This is the running wheel at the front of a crawler's rubber track, less its hub. The belt turns round it at an inner radius of 130 mm. Two rows of guide lugs on the belt stand 30 mm apart, and the wheel runs between them and keeps the belt in line. The hub is a steel sleeve, 76.2 mm outside, which carries the bearings and whose seats are finished later. When the machine is close to tipping forward, one wheel bears about 13 kN at the rim. It also takes side rubbing from the lugs in every turn, with grit and water. We build 40 machines a year with two each.

Between lugs 30 mm apart, a disc of 25.4 mm plate leaves 2.3 mm on each side. That guides the belt without pinching it, and gives the belt a broad tread. The outside is 260 mm, to suit the belt's inner radius.

S355 is cut to outline and welded to the hub. The middle hole is 76.6 mm, which gives 0.2 mm all round for slipping it on. Heat from this weld can't spoil the bearing seats, because they are bored later.

Six 52 mm holes on a 168 mm circle take 2.5 kg out of 9.7. They leave a rim 20 mm deep and spokes 32 mm wide. If one spoke carried the whole 13 kN, it would see 13,000 / (32 × 25.4) = 16 MPa.

The model, in CadQuery:

```python
"""Idler disc."""

import cadquery as cq

T25 = 25.4
SLIP = 0.4  # room in a cut hole for what is welded into it
BELT_IN = 130
IDLER_HUB_D = 76.2

result = (
    cq.Workplane("XY")
    .circle(BELT_IN)
    .circle((IDLER_HUB_D + SLIP) / 2)
    .polarArray(168 / 2, 0, 360, 6)
    .circle(52 / 2)
    .extrude(T25)
)
```
